- 1,500 a year, one per gripper. It keeps a brittle ring magnet on the back of an air piston and is the piston's rear stop.
- Heights from the piston's rear face.
- Piston: a spindle, M12 × 1, standing 6.4 mm, with a 1.5 mm relief at its foot.
- Magnet: 31 mm outside, 21 mm inside, 3 mm thick, lying on the piston. It must not be clamped.
- Cylinder cap, at the end of the stroke: a hollow 27 mm across whose rim is at 3.5 and whose floor is at 6.5. The part lands on that floor with up to 508 N, and air must then still reach the piston.
- The piston is screwed to its rod through this part, from the rear, with 2 N m and medium-strength locking compound. Before that, this part is fixed on the spindle with high-strength compound, so that landings don't loosen it and the rod's thread gives first when the piston is unscrewed.
- Air to 0.7 MPa, 5 to 60 °C.

The magnet must be trapped but not squeezed. A 20.8 mm hub, 3.2 mm long, passes through it and seats on the piston, leaving 0.2 mm above the 3 mm magnet. A 26 mm flange, 3 mm thick, overlaps the magnet and enters the 27 mm hollow with 0.5 mm all round.

At the end of the stroke a 22 mm boss, 0.3 mm high, lands on the cap. The flange outside it stays clear, so air can spread over the piston at once. The boss bears 508 N on roughly π/4 × (22² − 12²) = 267 mm², less the spanner holes, which is about 2 MPa.

Two 2.5 mm holes, 17 mm apart, take a pin spanner. At 2 N m each pin pushes with 2,000 / 17 = 118 N. A hexagon would need height that the hollow doesn't have.

These loads suit 6061-T6, turned and tapped from bar. The shape is round but for the two holes.

The model, in CadQuery:

```python
"""Piston nut."""

from math import radians, tan
import cadquery as cq

EDGE = 0.3  # broken edges and lead-ins
POINT = 140  # drill point
SPINDLE_M = 12
MAGNET_H = 3
MAGNET_PLAY = 0.2
HUB_D, NUT_D, NUT_FLANGE = 20.8, 26, 3
BOSS_D, BOSS_H = 22, 0.3  # lands on the cap and leaves the airway open
HUB_H = MAGNET_H + MAGNET_PLAY
NUT_BACK = HUB_H + NUT_FLANGE
NUT_H = NUT_BACK + BOSS_H
SPANNER_D, SPANNER_DEPTH, SPANNER_PCD = 2.5, 2.5, 17
SPANNER_HOLES = [(SPANNER_PCD / 2, 0), (-SPANNER_PCD / 2, 0)]


def point_length(d):
    return d / 2 / tan(radians(POINT / 2))


def drilled(d, depth):
    """A hole from z = 0 downward, with its drill point."""
    return (
        cq.Workplane("XZ")
        .polyline([(0, 0), (d / 2, 0), (d / 2, -depth), (0, -depth - point_length(d))])
        .close()
        .revolve(360, (0, 0, 0), (0, 1, 0))
    )


spanner_hole = drilled(SPANNER_D, SPANNER_DEPTH)
nut = (
    cq.Workplane("XZ")
    .polyline([
        (SPINDLE_M / 2, 0), (HUB_D / 2, 0), (HUB_D / 2, HUB_H), (NUT_D / 2, HUB_H), (NUT_D / 2, NUT_BACK),
        (BOSS_D / 2 + BOSS_H, NUT_BACK), (BOSS_D / 2, NUT_H), (SPINDLE_M / 2, NUT_H),
    ])
    .close()
    .revolve(360, (0, 0, 0), (0, 1, 0))
    .faces("<Z").edges().chamfer(EDGE)
    .edges(cq.selectors.RadiusNthSelector(-1)).edges(">Z").chamfer(EDGE)
)
for x, y in SPANNER_HOLES:
    nut = nut.cut(spanner_hole.translate((x, y, NUT_H)))

result = nut
```
